Three light-curtain sticks lie sunk in the side wall of a machine's open front, screwed to a steel plate. This part is the wall's inner skin, and the sticks must go in and come out through it. From the skin's lower rear corner, its outline runs (forward, up) 0, 0; 0, 755; 763, 755; 883, 338; 878, 137; 695, 0 mm, with radii of 12, 12, 20, 60, 30 and 30. The beams follow a line through 676, 5; 861, 145; 853, 377 and 382, 683. Each stick reaches 4.5 mm to the line's front side and 11.5 mm to its rear; they are 220, 220 and 550 mm long and start 6 mm from the corners. Short 3 mm leads join their rear sides, 20 mm from the ends. A lead with a 10 mm plug leaves at the rear edge, 695 mm up. The skin sits on 1 mm foam tape and may stand 21 mm off the plate, as the roof's edge runs past at 22 mm. 100 a year.

The skin is a shallow tray of 3 mm ABS, vacuum-formed over a raised tool. It is 20 mm deep, with 3° of draft so that it leaves the tool, and an 8 mm rounded edge.

After forming, one continuous slot is routed along the three sticks. It is 18 mm wide for sticks of 16 mm, so they have 1 mm of play on each side and at the ends. The trim may be off by that much before a stick binds. It is one slot, rather than three, because the sticks' rear corners are only 2 mm apart at the bends, and three slots with this play would leave a web of 0.1 mm between them. Its two bends are mitred to follow the line. The short leads between the sticks don't lie in it, but run behind the skin. As drawn, the sticks can't go in or come out with these leads on: a 16 mm stick with a 3 mm lead at its side needs 19 mm, and the slot has 18 mm. Its rear edge must get a recess, 5 mm wide and 10 mm deep, at each of the four places where a lead joins a stick.

A 12 x 12 mm notch in the rear wall, open to the rim, lets the lead and its plug pass with the skin already in place.

The price of the slot is a long free edge in thin plastic. It needs props between skin and plate.

CAD program (CadQuery, mm):

```python
"""Left cheek liner: the inner skin of a side wall (cheek), on its steel plate (core).

x runs into the machine from the middle of the plate's thickness, y to the rear, and z up from the floor.
The brief's corner 0, 0 is at y = -47, z = 625.
"""

import math
import cadquery as cq


def outline(x, corners):
    """A closed wire at x through corners (y, z, radius), each one rounded."""
    points = [cq.Vector(x, y, z) for y, z, _ in corners]
    face = cq.Face.makeFromWires(cq.Wire.makePolygon(points, close=True))
    for point, (_, _, radius) in zip(points, corners):
        corner = min(face.Vertices(), key=lambda v: (v.Center() - point).Length)
        face = face.fillet2D(radius, [corner])
    return face.outerWire()


DECK_Z = 625
ROOF_Z = 1380
CHEEK_T = 45
CHEEK_EDGE = 8
CHEEK_WALL = 3
CHEEK_DRAFT = 3
CORE_T = 3
RIM_TAPE_T = 1  # foam tape between the steel core and each ABS rim
CHEEK_BACK = -47
CHEEK = [(CHEEK_BACK, DECK_Z, 12), (CHEEK_BACK, ROOF_Z, 12), (-810, ROOF_Z, 20), (-930, 963, 60), (-925, 762, 30), (-742, DECK_Z, 30)]

rim = CORE_T / 2 + RIM_TAPE_T


def cheek_form(wall=0):
    """Half of a cheek's body, on one side of its core; with a wall, the room inside it."""
    depth = CHEEK_T / 2 - rim - wall
    section = cq.Workplane("YZ", origin=(rim, 0, 0)).add(outline(rim, CHEEK)).toPending()
    if wall:
        section = section.offset2D(-wall)
    form = section.extrude(depth, taper=CHEEK_DRAFT)
    return form.faces(">X").edges().fillet(CHEEK_EDGE - wall)


def cheek_shell():
    return cheek_form().cut(cheek_form(CHEEK_WALL))


HOST_L, GUEST_L = 550, 220
STICK_LENGTHS = (GUEST_L, GUEST_L, HOST_L)  # from the deck up
STICK_Y = (-11.5, 4.5)
STICK_R = 3
FIELD_FOOT, FIELD_ANGLE, FIELD_TURN, FIELD_JOINT = (-723, 630), 143, 55, 6  # the row's start (y, z), its first direction, its turn at a corner, and from there to a stick
SLOT_PLAY = 1
SLOT_Y = (STICK_Y[0] - SLOT_PLAY, STICK_Y[1] + SLOT_PLAY)
LEAD_NOTCH, LEAD_NOTCH_Z = 12, 1320  # in a liner's back edge; it passes an M8 plug


def field_rows():
    """The middle of each stick's row of beams, in the plane of a cheek's core: x runs on toward the roof, and y out of the machine."""
    corner = cq.Location((*FIELD_FOOT, 0), (0, 0, 1), FIELD_ANGLE)
    turn = cq.Location((0, 0, 0), (0, 0, 1), -FIELD_TURN)
    for length in STICK_LENGTHS:
        half = cq.Location((length / 2 + FIELD_JOINT, 0, 0))
        yield corner * half
        corner = corner * half * half * turn


FIELD_ROWS = list(field_rows())


def slot_edge(y):
    """The corners (y, z) along one side of the slot round a cheek's sticks."""
    mitre = FIELD_JOINT + y * math.tan(math.radians(FIELD_TURN / 2))
    low, middle, top = FIELD_ROWS
    ends = [(low, -GUEST_L / 2 - SLOT_PLAY), (low, GUEST_L / 2 + mitre), (middle, GUEST_L / 2 + mitre), (top, HOST_L / 2 + SLOT_PLAY)]
    return [(row * cq.Location((x, y, 0))).toTuple()[0][:2] for row, x in ends]


slot = (
    cq.Workplane("YZ")
    .polyline(slot_edge(SLOT_Y[0]) + slot_edge(SLOT_Y[1])[::-1])
    .close()
    .extrude(CHEEK_T)
    .edges("|X")
    .fillet(STICK_R + SLOT_PLAY)
)
notch = cq.Workplane("XY", origin=(0, CHEEK_BACK, LEAD_NOTCH_Z)).box(2 * (rim + LEAD_NOTCH), 4 * CHEEK_WALL, LEAD_NOTCH)

result = cheek_shell().cut(slot).cut(notch)
```
